When a pool cleaner's pump stops, the dirt in its filter must not fall back out of the inlet. Design a valve that opens with the flow and shuts by itself.

Datum: the middle of the inlet, at the foot of the ridge round it. The inlet is a slot of 125 × 21 mm. The ridge is 129.4 × 25.4 mm outside, with 4 mm corners, and 8 mm high; along its top 2 mm a bead stands out by 0.8 mm. The valve must hold on by this ridge and come off by hand for washing. The filter's mesh panels stand 18 mm to each side of the middle, and there is well over 100 mm of height.

Water comes up at 8 m³/h with leaves, twigs and sand. Chlorinated water; two per cleaner, 60,000 a year.

A hinged flap would need a pin that sand can jam, and a twig would hold it open. I use a soft sleeve instead: the flow spreads it, and without flow it springs back to its moulded shape.

8 m³/h through 125 × 21 mm is only 0.85 m/s, so the sleeve must give way easily. It is EPDM, 1.2 mm thick and 48 mm high. It narrows from the ridge's full width to a closed top, which is cut into a slit about 131 mm long, so leaves can still pass.

At the foot, a thicker collar is 0.3 mm tight on each side of the ridge and snaps in under the bead. It stretches over by hand and needs no clip. The sleeve's outside stays more than 3 mm from the mesh panels.

It is pressed over a blade-shaped core and stripped off it.

A slit moulded open, 1.6 mm wide, would not shut. Under water the rubber's weight, less than 2 Pa, bends each side in by only about 0.5 mm, so such a slit stays some 0.6 mm open in the middle and up to 1.6 mm at its ends, and sand falls back through it. So a web 1.5 mm thick closes the top, and is cut lengthwise with a knife after moulding, over the full 131 mm between the end walls. The lips then touch at rest, and water running back presses them together. The model shows the valve before the cut.

The model, in build123d:

```python
"""Inlet valve, drawn as moulded; its closed top is then cut lengthwise with a knife, over 131 mm. Soft sleeve: the flow spreads the slit, and without flow it springs shut. Its collar is stretched in under the ridge's bead."""

from math import atan2, copysign, cos, tan
from build123d import *

DRAFT = 0.6
INLET = (125, 21)
VALVE_HEIGHT = 48
RIDGE = 8
BEAD = (0.8, 2)
WEB = 1.5      # closes the top until it is cut
CUT = Mode.SUBTRACT
SKETCH_PLANES = {"X": (Plane.YZ, 1), "Y": (Plane.XZ, -1), "Z": (Plane.XY, 1)}


def outline(corners, inset=0):
    """A face through corners (u, v) or (u, v, radius), moved in by inset."""
    if sum(a[0] * b[1] - b[0] * a[1] for a, b in zip(corners, corners[1:] + corners[:1])) < 0:
        corners = corners[::-1]
    points, arcs = [Vector(*c[:2]) for c in corners], []
    for k, corner in enumerate(corners):
        before, after = (points[k] - points[k - 1]).normalized(), (points[(k + 1) % len(points)] - points[k]).normalized()
        turn = atan2(before.cross(after).Z, before.dot(after))
        inward = Vector(-before.Y - after.Y, before.X + after.X).normalized()
        at = points[k] + inward * (inset / cos(turn / 2))
        radius = max(corner[2] - copysign(1, turn) * inset, 0.6) if corner[2:] and corner[2] else 0
        reach, bulge = radius * abs(tan(turn / 2)), copysign(radius / cos(turn / 2) - radius, turn)
        arcs.append((at - before * reach, at + inward * bulge, at + after * reach))
    edges = []
    for arc, following in zip(arcs, arcs[1:] + arcs[:1]):
        if (arc[2] - arc[0]).length > 1e-6:
            edges.append(Edge.make_three_point_arc(*arc))
        if (following[0] - arc[2]).length > 1e-6:
            edges.append(Edge.make_line(arc[2], following[0]))
    return Face(Wire(edges))


def rect(u0, u1, v0, v1, radius=0, inset=0):
    return outline([(u0, v0, radius), (u1, v0, radius), (u1, v1, radius), (u0, v1, radius)], inset)


def centred(half_u, half_v, radius=0, inset=0):
    return rect(-half_u, half_u, -half_v, half_v, radius, inset)


def laid(solid, axis, start, end):
    plane, sign = SKETCH_PLANES[axis]
    return (solid if (end - start) * sign > 0 else solid.mirror(Plane.XY)).moved(plane.offset(start * sign).location)


def prism(axis, start, end, face, draft=0):
    rise = Vector(0, 0, abs(end - start))
    return laid(Solid.extrude_taper(face, rise, draft) if draft else Solid.extrude(face, rise), axis, start, end)


def pad(axis, start, end, *faces, draft=DRAFT, mode=Mode.ADD):
    """Extrudes the faces."""
    add([prism(axis, start, end, face, draft) for face in faces], mode=mode)


(half_x, half_y), skin = (INLET[0] / 2 + 2.1 + BEAD[0], INLET[1] / 2 + 2.1 + BEAD[0]), 1.2
with BuildPart() as valve:
    for mode, inset in ((Mode.ADD, -skin), (CUT, 0)):
        rows = ((0, half_y, 4 + BEAD[0]), (RIDGE + 1, half_y, 4 + BEAD[0]), (VALVE_HEIGHT, 0.8, 0.7))
        loft([centred(half_x, y, r, inset).moved(Pos(0, 0, z)) for z, y, r in rows], ruled=True, mode=mode)
    pad("Z", VALVE_HEIGHT - WEB, VALVE_HEIGHT, centred(half_x, *rows[-1][1:], -skin / 2), draft=0)      # the knife's cut has no width, and isn't drawn
    outer, inner = (centred(half_x, half_y, 4 + BEAD[0], inset).outer_wire() for inset in (-skin / 2, BEAD[0] + 0.2))
    pad("Z", 0, RIDGE - BEAD[1] - 0.1, Face(outer, [inner]), draft=0)

result = valve.part
```
